A motorcycle lever's bracket grips the handlebar between its own half seat and a loose cap. Design the cap.

Measured from the bar's axis:
- the bar is 22.2 mm in diameter;
- the bracket's half ring is 32 mm across outside and 21.5 mm wide, and its split face stops 0.6 mm short of the axis;
- two M6 × 25 flange bolts, flange 11 mm, stand 16.5 mm either side of the axis, square to the split, and screw into the bracket's aluminium, where at least 9 mm of thread must engage;
- a gap of about 1 mm must stay at the split when tight.

Each bolt pulls 5 kN at its rated torque. The cap sees rain, mud and pressure washing. It must go on with the handlebar grip in place. 100,000 a year, at low cost.

Everything on this piece can face one way, along the bolts: the half seat, the bosses and the holes. A pressure die with no slides therefore makes it in A380. The holes are then drilled to 6.6 mm and the cap is painted.

The split face stops 0.6 mm from the bar's axis, like the bracket's, so 1.2 mm stays open and the bolts squeeze the bar. The ring is 4.9 mm thick and 21 mm wide.

The bolt seats lie 13.5 mm from the axis. That leaves 25 − 13.5 − 0.6 = 10.9 mm of thread in the bracket, above the 9 mm asked. Between each hole and the bar seat 2.1 mm of metal remains.

The bosses' feet carry the bending as the ring beds onto the bar, so they are blended at 1.5 mm. They may still yield locally if the bolts are overtightened.

CAD program (FreeCAD, mm):

```python
"""Clamp cap."""

import math

import FreeCAD as App
import Part
from FreeCAD import Vector

DRAFT = 1.5
EDGE = 0.8
BAR_D = 22.2  # 7/8 inch handlebar
RING_D, RING_W = 32, 21.5
SPLIT = 1.2  # stays open when the bar is gripped
BOSS_R, BOSS_L, BOLT_Z = 6.5, 13.5, 16.5
CAP_BLEND = 1.5
M6_CLEAR = 6.6


def cross_bar(diameter):
    """Cylinder along X, centred on the handlebar axis."""
    return Part.makeCylinder(
        diameter / 2, 2 * RING_W, Vector(-RING_W, 0, 0), Vector(1, 0, 0)
    )


def on_ring(point):
    return abs(math.hypot(point.y, point.z) - RING_D / 2) < 0.01


def is_boss_joint(edge):
    """Edge where a boss runs into the outside of the ring."""
    center = edge.CenterOfMass
    return (
        center.y > SPLIT
        and abs(center.x) < BOSS_R + EDGE
        and all(on_ring(v.Point) for v in edge.Vertexes)
    )


def slot_wire(radius, y):
    """Slot outline around both bolt axes, at height y."""
    a = Vector(radius, y, -BOLT_Z)
    b = Vector(radius, y, BOLT_Z)
    c = Vector(-radius, y, BOLT_Z)
    d = Vector(-radius, y, -BOLT_Z)
    curves = [
        Part.LineSegment(a, b),
        Part.Arc(b, Vector(0, y, BOLT_Z + radius), c),
        Part.LineSegment(c, d),
        Part.Arc(d, Vector(0, y, -BOLT_Z - radius), a),
    ]
    return Part.Wire([curve.toShape() for curve in curves])


def cap_casting():
    base = SPLIT / 2
    slope = math.tan(math.radians(DRAFT))

    top_r = BOSS_R - (BOSS_L - base) * slope
    bosses = Part.makeLoft(
        [slot_wire(BOSS_R, base), slot_wire(top_r, BOSS_L)], True, True
    )
    top = max(bosses.Faces, key=lambda f: f.CenterOfMass.y)
    bosses = bosses.makeFillet(EDGE, top.Edges)

    half_w = (RING_W - 0.5) / 2
    top_w = half_w - RING_D * slope
    profile = Part.makePolygon([
        Vector(-half_w, base, -RING_D),
        Vector(half_w, base, -RING_D),
        Vector(top_w, base + RING_D, -RING_D),
        Vector(-top_w, base + RING_D, -RING_D),
        Vector(-half_w, base, -RING_D),
    ])
    cap = Part.Face(profile).extrude(Vector(0, 0, 2 * RING_D))
    cap = cap.common(cross_bar(RING_D)).removeSplitter()
    cap = cap.makeFillet(EDGE, [e for e in cap.Edges if e.CenterOfMass.y > SPLIT])

    cap = cap.fuse(bosses).removeSplitter()
    cap = cap.makeFillet(CAP_BLEND, [e for e in cap.Edges if is_boss_joint(e)])
    return cap.cut(cross_bar(BAR_D))


bolt_holes = [
    Part.makeCylinder(M6_CLEAR / 2, RING_D, Vector(0, 0, z), Vector(0, 1, 0))
    for z in (BOLT_Z, -BOLT_Z)
]

result = cap_casting().cut(bolt_holes).removeSplitter()
Part.show(result)
```
